Job: to hold a rubber buffer on the side of a gantry's boom, where it ends the saddle's travel.

- The boom's side is a 15 mm steel wall; the lug may be welded to it
- Buffer axis: parallel to the boom, 40 mm from the wall
- Buffer: foot 40 mm across, stud M12 x 18, force up to 22 kN along its axis
- The saddle passes 80 mm from the wall
- A pinion passes 42 mm above the buffer's axis, and a sensor target lies 29 mm below it
- Painted with the boom, used indoors
- 40 a year

The buffer pushes 40 mm away from the wall, so the lug is a short cantilever and its root decides the size. A block 40 mm high and 40 mm along the boom has a root modulus of 40³ / 6 = 10,700 mm³. With 22,000 N x 40 mm that gives 82 MPa, comfortable for S355.

It stands 65 mm out. That is 25 mm past the buffer's axis, so the 40 mm foot rests fully on steel, and 15 mm remain to the passing saddle. At 20 mm above and below the axis it stays clear of pinion and target.

All faces are square, so the lug is sawn from flat bar, then drilled and tapped M12 right through; the stud uses 18 mm of it. It is welded to the wall all round.

The part in CadQuery (millimetres):

```python
"""Stop lug. The buffer's axis is the z axis, along the boom; the face welded to the boom's wall lies at y = -40."""

import cadquery as cq

LUG, LUG_HOLE = (40, 65, 40), 40

size = LUG
hole_out = LUG_HOLE
hole = 12

result = (
    cq.Workplane("XY")
    .center(0, size[1] / 2 - hole_out)
    .rect(size[0], size[1])
    .extrude(size[2])
    .cut(cq.Workplane("XY").circle(hole / 2).extrude(size[2]))
)
```
